- The cutting blade of a flail mower for grass, bramble and scrub. Two hang back to back at each station of the rotor and swing freely.
- Both share a bush, 18 mm in diameter and 13 mm long, whose axis is 69 mm from the rotor's.
- Stations are 33 mm apart along the rotor. Together they must leave no uncut strip.
- The end stations are 42 mm from the head's side plates. The ends of the rotor bearings' bolts stand 9 mm inside these plates.
- The head's shell comes to 172 mm from the rotor axis.
- The rotor turns at 2,928 rpm, and hired machines will hit stones.
- A worn blade should get a second life before it is scrapped.
- 9,200 a year, plus spares.

A blade bent sideways, paired with its twin, makes a Y that cuts wider than its own hinge. I bend the wing 50 degrees, which carries the tip 28.5 mm to the side. A pair sweeps 57 mm on a 33 mm pitch, so neighbours overlap, and the end blades stay 13 mm from the side plates and, as they swing back, 4 mm from the bolts' ends.

The material is 42CrMo4, 6 mm thick and 40 mm wide: laser-cut, folded, then hardened and tempered to about 45 HRC, because a blade left as quenched would shatter on a stone. An inner bend radius of 18 mm, three times the thickness, keeps the fold from cracking. Two blades take up 12 of the bush's 13 mm, and an 18.5 mm eye lets them swing.

The reach is 65 mm from the eye, so the tips' corners sweep a radius of 134.5 mm and clear the shell by 38 mm. One blade weighs about 0.15 kg and pulls 1.3 kN; beside the eye that is 10 MPa. The wing pulls off the shank's line and bends the start of the fold with 7 N m, which makes 32 MPa there, still little for this steel.

Both edges are bevelled at 35 degrees with a 1 mm land, so a worn blade is turned round.

The model, in CadQuery:

```python
"""Flail blade. x runs from the eye's axis toward the tip, with the rotor's axis at x = -69; z = 0 is the back that lies against its twin."""

import math
import cadquery as cq

SIDES = (-1, 1)  # the blade's two long edges
BLADE_W, BLADE_T, BLADE_EYE, BLADE_SHANK, BLADE_BEND, BLADE_ANGLE, BLADE_WING = 40, 6, 18.5, 33, 18, 50, 21
BEVEL_ANGLE, BEVEL_LAND = 35, 1


def polar(radius, angle, centre=(0, 0)):
    return (centre[0] + radius * math.cos(math.radians(angle)), centre[1] + radius * math.sin(math.radians(angle)))


BLADE_KNEE = BLADE_SHANK + (BLADE_BEND + BLADE_T / 2) * math.tan(math.radians(BLADE_ANGLE / 2))
BLADE_TIP = polar(BLADE_KNEE - BLADE_SHANK + BLADE_WING, BLADE_ANGLE, (BLADE_KNEE, BLADE_T / 2))
along = polar(1, BLADE_ANGLE)
WING = cq.Plane(origin=(BLADE_TIP[0], 0, BLADE_TIP[1]), xDir=(0, 1, 0), normal=(along[0], 0, along[1]))  # the middle of the tip, normal along the wing
bevelled = True

depth = BLADE_T - BEVEL_LAND
reach = depth / math.tan(math.radians(BEVEL_ANGLE))
centre = (BLADE_SHANK, BLADE_T + BLADE_BEND)  # the bend's axis
outer = BLADE_BEND + BLADE_T

blade = (
    cq.Workplane("XZ")
    .moveTo(0, 0)
    .lineTo(BLADE_SHANK, 0)
    .threePointArc(polar(outer, BLADE_ANGLE / 2 - 90, centre), polar(outer, BLADE_ANGLE - 90, centre))
    .polarLine(BLADE_WING, BLADE_ANGLE)
    .polarLine(BLADE_T, BLADE_ANGLE + 90)
    .lineTo(*polar(BLADE_BEND, BLADE_ANGLE - 90, centre))
    .threePointArc(polar(BLADE_BEND, BLADE_ANGLE / 2 - 90, centre), (BLADE_SHANK, BLADE_T))
    .lineTo(0, BLADE_T)
    .close()
    .extrude(BLADE_W / 2, both=True)
    .union(cq.Workplane("XY").circle(BLADE_W / 2).extrude(BLADE_T))
    .cut(cq.Workplane("XY").circle(BLADE_EYE / 2).extrude(BLADE_T))
)
for s in SIDES if bevelled else ():  # both edges cut, so that a worn blade is turned round
    wedge = (
        cq.Workplane(WING)
        .polyline([(s * BLADE_W / 2, -BLADE_T / 2 + depth), (s * BLADE_W / 2, -BLADE_T / 2), (s * (BLADE_W / 2 - reach), -BLADE_T / 2)])
        .close()
        .extrude(2 * BLADE_WING, both=True)
    )
    blade = blade.cut(wedge)

result = blade
```
